This piece joins everything in a 38 g indoor toy quadcopter; 200,000 a year. Millimetres from the central axis at floor level, y to the tail, z up.

- Arms: four square tubes, 3 ±0.03, on the diagonals at z 32, inner ends at radius 12, leads inside. A hard landing puts 8 N upward on each at radius 77.
- Circuit board, 30 square: underside z 36.4, 1.4 holes at (0, ±12.4), solder pins down to z 35. Motor leads pass below it at y ±2.8, z 32.4. Two power leads, 1.3 thick, run rearward from it at x ±3, and a 0.6 aerial forward at x 2.7; this piece holds all three at z 31.7.
- Battery cradle: seats at z 26.5, with 1.2 mm screws from below at (±13.1, 0); posts bear at (±11.3, -13.1, 29.5).
- Cell, 20 wide: slides in from behind, its top at z 27.2 on the axis and falling 4° rearward. Its foam pad needs a flat face at z 29.5.
- Battery socket, 7 x 4 x 9: mouth down at (0, 30, 27.9), 20 N either way.
- Cover: at z 35 leaves 17 each side to y 14 and 7 at y 34; height to z 39.

The landing load decides the shape. The tubes are far stiffer than any plastic here, so this piece must flex without breaking. I mould it in PA6, which is tough. Four sockets stand on a thin deck, tied by a ring of 1.6 mm walls. The side walls run from z 26.5 to 33.4, beside the cell, where there is height to spare.

The sockets are 2.9 mm square and 9 mm deep, so a 3 mm tube presses in on all four faces. Slides in the mould form them. A notched stop at each inner end lets the leads through.

The front and rear walls end at z 34.5, 0.5 mm below the solder pins. The side walls are notched for the motor leads.

On the tail arm, two ledges under the battery socket take the plug's pull and two hooks over it take the push. Ribs carry both back to the ring. Two ramped skids under the deck guide the cell in and stop it lifting.

The model, in CadQuery:

```python
"""Centre frame."""

import math
import cadquery as cq

ARMS = {"front right": 225, "front left": 315, "rear left": 45, "rear right": 135}
DRAFT, TAPER, ROOT_R = 1, 0.1, 0.25  # degrees on walls; mm a side on posts; fillets at roots
SHUT_OFF = 3  # degrees a side where the halves of a mould close on each other
BOOM, BOOM_Z = 3, 32
BOOM_START = 12
SOCKET_BORE, SOCKET_LEAD = BOOM - 0.1, 0.2  # a press fit on all four faces, held to +-0.05 by a square plug gauge in conditioned nylon
PASSAGE = 2.2  # for the four leads of an arm
BORE_LEAD = 0.3
PILOT_D, CLEAR_D = 0.95, 1.35
RIM_Z = 27
FRAME_SOCKET, FRAME_MOUTH, STOP_T = 5, 21, 0.8
DECK_Z, DECK_T = BOOM_Z - FRAME_SOCKET / 2, 0.8
WALL_AT, WALL_T, KERB_TOP, BEAM_Z = 11.3, 1.6, 33.4, 26.5  # the ring of walls is the spring that takes a fall onto the feet: from 1 m, 8 N an arm and 40 MPa
DECK_HALF = WALL_AT + WALL_T / 2
LANE_W, LANE_Z = 2.1, 31.8  # the notches in which the motors' leads cross the side walls
BOSS_D, BOARD_SCREW_Y, CRADLE_SCREW_X, PILOT_DEPTH = 2.8, 12.4, 13.1, 3.9
BOARD_SCREWS = [(0, -BOARD_SCREW_Y), (0, BOARD_SCREW_Y)]
CRADLE_SCREWS = [(-CRADLE_SCREW_X, 0), (CRADLE_SCREW_X, 0)]
SPRUE_AT = (12.1, -5.5)  # a boss under one side wall
REST_D, REST_R = 1.6, 16.5
TRAY_W, TRAY_END, TRAY_TOP, TRAY_T, COMB_T = 11, 18.2, 33.2, 1, 1.2
COMB_Z, COMB_PINCH, COMB_FLARE = 31.7, 0.9, 10  # a lead lies at this height in a notch of 0.9 of its diameter
SKID_X, SKID_W, SKID_Y, SKID_L, SKID_RAMP = 3.6, 3.2, 8.3, 2.5, 4.5
SEAT_Y, SEAT_T, SEAT_PLAY, LEDGE_W, LEDGE_T = 30, 1.2, 0.1, 0.5, 0.9  # the battery socket's seat in the tail, level with the canopy's rim
HOOK_W, HOOK_BARB, HOOK_H = 3, 0.6, 1.3  # the width is at the seat's foot, and narrows toward the barb
CELL_H = 7
BAY_H = CELL_H + 0.8
CELL_Z, CELL_TILT = 20.2, 4  # tail down, so that it slides out under the canopy's rim
BOARD_Z = 36.4
MOTOR_HEADER_AT = 2.8
POWER_PADS = [(3, 12.7), (-3, 12.7)]
AERIAL_PAD = (2.7, -12.8)
POWER_SOCKET = (7, 4, 9)
POWER_AT = (0, SEAT_Y, RIM_Z + LEDGE_T)
BARB_Z = POWER_AT[2] + POWER_SOCKET[2] + SEAT_PLAY
POWER_WIRE = 1.3
AERIAL_WIRE = 0.6


def tan(degrees):
    return math.tan(math.radians(degrees))


def level(z):
    return cq.Workplane("XY", origin=(0, 0, z))


def mirrored(half):
    """The closed outline of which these points are the right half."""
    return [*half, *((-x, y) for x, y in half[::-1])]


def cones(points, z, root_r, end_r, height):
    """Cones that stand on a level, or hang from it if the height is negative."""
    cone = cq.Solid.makeCone(root_r, end_r, abs(height), cq.Vector(0, 0, 0), cq.Vector(0, 0, height))
    return level(z).pushPoints(points).eachpoint(lambda at: cone.moved(at), True)


def boom_pocket(plane, depth):
    """The square bore of a socket, with a lead-in; the plane lies on the mouth and looks inward."""
    lead = SOCKET_BORE + 2 * SOCKET_LEAD
    bore = cq.Workplane(plane).rect(SOCKET_BORE, SOCKET_BORE).extrude(depth)
    return bore.union(cq.Workplane(plane).rect(lead, lead).extrude(3 * SOCKET_LEAD, taper=25))


def bed_z(y):
    return CELL_Z - y * tan(CELL_TILT)


def hook_lane():
    """The room across the battery socket's seat in which its hooks stand. It narrows upward, as do the mould's pins under the barbs."""
    lane_top = BARB_Z + HOOK_H
    foot, head = HOOK_W / 2, HOOK_W / 2 - (lane_top - RIM_Z) * tan(SHUT_OFF)
    return (
        cq.Workplane("YZ")
        .polyline([(SEAT_Y - foot, RIM_Z), (SEAT_Y + foot, RIM_Z), (SEAT_Y + head, lane_top), (SEAT_Y - head, lane_top)])
        .close()
        .extrude(TRAY_W / 2, both=True)
    )


def socket_seat():
    """A pocket for the battery socket on an arm behind the rear tray: two ledges take the plug's pull, two hooks its push,
    and two ribs carry both to the ring of walls."""
    width, depth = (size + 2 * SEAT_PLAY for size in POWER_SOCKET[:2])
    outer, floor = width + 2 * SEAT_T, DECK_Z + DECK_T
    front, back = SEAT_Y - depth / 2 - SEAT_T, SEAT_Y + depth / 2 + SEAT_T

    hooks = (
        level(DECK_Z)
        .center(0, SEAT_Y)
        .rect(outer, HOOK_W)
        .extrude(BARB_Z + HOOK_H - DECK_Z, taper=DRAFT)
        .intersect(hook_lane())
    )

    side = width / 2
    half = [
        (side + (BARB_Z - RIM_Z) * tan(DRAFT), RIM_Z),
        (side, BARB_Z),
        (side - HOOK_BARB, BARB_Z),
        (side - HOOK_BARB, BARB_Z + HOOK_H / 4),
        (side + SEAT_PLAY, BARB_Z + HOOK_H),
    ]
    between_hooks = (
        cq.Workplane("XZ", origin=(0, SEAT_Y, 0))
        .polyline(mirrored(half))
        .close()
        .extrude(HOOK_W, both=True)
        .intersect(hook_lane())
    )

    inner = TRAY_W / 2 - WALL_T
    slope = cq.Plane(
        origin=(0, front, TRAY_TOP),
        xDir=(1, 0, 0),
        normal=(0, DECK_Z + FRAME_SOCKET - TRAY_TOP, front - TRAY_END),
    )
    ribs = (
        level(DECK_Z)
        .polyline([(inner, WALL_AT), (TRAY_W / 2, WALL_AT), (TRAY_W / 2, TRAY_END), (outer / 2, front), (inner, front)])
        .close()
        .extrude(FRAME_SOCKET, taper=DRAFT)
        .cut(cq.Workplane(slope).rect(2 * TRAY_END, 2 * TRAY_END).extrude(FRAME_SOCKET))
        .mirror("YZ", union=True)
    )

    half = [(TRAY_W / 2, TRAY_END - COMB_T), (TRAY_W / 2, TRAY_END), (outer / 2, front), (outer / 2, back)]
    seat = level(DECK_Z).polyline(mirrored(half)).close().extrude(TRAY_TOP - DECK_Z, taper=DRAFT)
    half = [(TRAY_W / 2 - TRAY_T, TRAY_END), (outer / 2 - TRAY_T, front)]
    seat = seat.cut(level(TRAY_TOP).polyline(mirrored(half)).close().extrude(floor - TRAY_TOP, taper=DRAFT))
    seat = seat.union(level(DECK_Z).center(0, SEAT_Y).rect(outer, back - front).extrude(RIM_Z - DECK_Z, taper=DRAFT))
    seat = seat.cut(level(floor).center(0, SEAT_Y).rect(2 * outer, depth).extrude(POWER_SOCKET[2]))
    spread = 2 * POWER_SOCKET[2] * tan(DRAFT)
    seat = seat.cut(
        level(POWER_AT[2] + POWER_SOCKET[2])
        .center(0, SEAT_Y)
        .rect(width + spread, depth + spread)
        .extrude(-POWER_SOCKET[2], taper=DRAFT)
    )
    seat = seat.cut(level(RIM_Z).center(0, SEAT_Y).rect(width, depth - 2 * LEDGE_W).extrude(LEDGE_T))
    return seat.union(ribs).union(hooks).cut(between_hooks)


start, top = BOOM_START - STOP_T, DECK_Z + FRAME_SOCKET
half = [
    (TRAY_W / 2, -TRAY_END),
    (TRAY_W / 2, -DECK_HALF),
    (DECK_HALF, -DECK_HALF),
    (DECK_HALF, DECK_HALF),
    (TRAY_W / 2, DECK_HALF),
    (TRAY_W / 2, TRAY_END),
]
frame = level(DECK_Z).polyline(mirrored(half)).close().extrude(DECK_T, taper=DRAFT)

# four walls tie the sockets together; those at the sides reach down beside the cell, and open toward the tail
frame = frame.union(
    level(DECK_Z)
    .pushPoints([(0, -WALL_AT), (0, WALL_AT)])
    .rect(2 * DECK_HALF, WALL_T)
    .extrude(FRAME_SOCKET, taper=DRAFT)
)
frame = frame.union(
    level(DECK_Z)
    .pushPoints([(-WALL_AT, 0), (WALL_AT, 0)])
    .rect(WALL_T, 2 * DECK_HALF)
    .extrude(KERB_TOP - DECK_Z, taper=DRAFT)
)
beams = (
    level(DECK_Z)
    .polyline(
        [
            (WALL_AT - WALL_T / 2, -DECK_HALF),
            (DECK_HALF, -DECK_HALF),
            (DECK_HALF, DECK_HALF),
            (WALL_AT, DECK_HALF),
            (WALL_AT - WALL_T / 2, DECK_HALF - WALL_T / 2),
        ]
    )
    .close()
    .extrude(BEAM_Z - DECK_Z, taper=DRAFT)
    .mirror("YZ", union=True)
)
frame = frame.union(beams)
for high, bosses in ((LANE_Z - DECK_Z, CRADLE_SCREWS), (BEAM_Z - DECK_Z, [*CRADLE_SCREWS, SPRUE_AT])):
    frame = frame.union(cones(bosses, DECK_Z, BOSS_D / 2 + TAPER / 2, BOSS_D / 2, high))

# four sockets, each with a rest for the board
frame = frame.union(
    level(DECK_Z)
    .polarArray((start + FRAME_MOUTH) / 2, 45, 360, 4)
    .rect(FRAME_MOUTH - start, FRAME_SOCKET + TAPER)
    .extrude(FRAME_SOCKET, taper=DRAFT)
)
floor = cq.selectors.NearestToPointSelector((0, 0, DECK_Z + DECK_T))
frame = frame.faces(floor).edges().fillet(ROOT_R)
frame = frame.cut(
    level(LANE_Z)
    .rarray(2 * WALL_AT, 2 * MOTOR_HEADER_AT, 2, 2)
    .rect(2 * WALL_T, LANE_W)
    .extrude(FRAME_SOCKET)
)
frame = frame.union(
    level(top).polarArray(REST_R, 45, 360, 4).circle(REST_D / 2).extrude(BOARD_Z - top, taper=DRAFT)
)
frame = frame.union(cones(BOARD_SCREWS, DECK_Z, BOSS_D / 2 + TAPER, BOSS_D / 2, BOARD_Z - DECK_Z))

# a tray at each end, whose notches hold the power leads and the aerial
tray = [
    (TRAY_W / 2, WALL_AT),
    (TRAY_W / 2, TRAY_END),
    (-TRAY_W / 2, TRAY_END),
    (-TRAY_W / 2, WALL_AT),
    (-TRAY_W / 2 + TRAY_T, WALL_AT),
    (-TRAY_W / 2 + TRAY_T, TRAY_END - COMB_T),
    (TRAY_W / 2 - TRAY_T, TRAY_END - COMB_T),
    (TRAY_W / 2 - TRAY_T, WALL_AT),
]
for end in (1, -1):
    outline = [(end * x, end * y) for x, y in tray]
    frame = frame.union(level(DECK_Z).polyline(outline).close().extrude(TRAY_TOP - DECK_Z, taper=DRAFT))
frame = frame.union(socket_seat())
for (x, y), d in [*((pad, POWER_WIRE) for pad in POWER_PADS), (AERIAL_PAD, AERIAL_WIRE)]:
    half = [(COMB_PINCH * d / 2 + up * tan(COMB_FLARE), COMB_Z + up) for up in (-d / 2, TRAY_TOP - COMB_Z)]
    frame = frame.cut(
        cq.Workplane("XZ", origin=(x, math.copysign(TRAY_END - COMB_T / 2, y), 0))
        .polyline(mirrored(half))
        .close()
        .extrude(COMB_T, both=True)
    )

# two broad skids lead the cell in under the foam, and keep it from lifting over its catch
for x in (-SKID_X, SKID_X):
    skid = (
        cq.Workplane("YZ", origin=(x, 0, 0))
        .polyline(
            [
                (SKID_Y, DECK_Z),
                *((y, bed_z(y) + BAY_H) for y in (SKID_Y, SKID_Y + SKID_L)),
                (SKID_Y + SKID_L + SKID_RAMP, DECK_Z),
            ]
        )
        .close()
        .extrude(SKID_W / 2, both=True)
        .edges("|X")
        .edges("not >Z")
        .fillet(DECK_T)
    )
    frame = frame.union(skid)

# the booms' bores, with a notch in each stop for the leads
frame_mouth = cq.Plane(origin=(FRAME_MOUTH, 0, BOOM_Z), xDir=(0, 1, 0), normal=(-1, 0, 0))
pocket = boom_pocket(frame_mouth, FRAME_MOUTH - BOOM_START)
for angle in ARMS.values():
    frame = frame.cut(pocket.rotate((0, 0, 0), (0, 0, 1), angle))
frame = frame.cut(
    level(BOOM_Z - PASSAGE / 2)
    .polarArray(BOOM_START - STOP_T, 45, 360, 4)
    .rect(2 * STOP_T, PASSAGE)
    .extrude(FRAME_SOCKET)
)
for screws, z, depth in ((BOARD_SCREWS, BOARD_Z, -PILOT_DEPTH), (CRADLE_SCREWS, BEAM_Z, LANE_Z - BEAM_Z)):
    frame = frame.cut(level(z).pushPoints(screws).circle(PILOT_D / 2).extrude(depth))
    frame = frame.cut(cones(screws, z, CLEAR_D / 2, PILOT_D / 2, math.copysign(BORE_LEAD, depth)))

result = frame
```
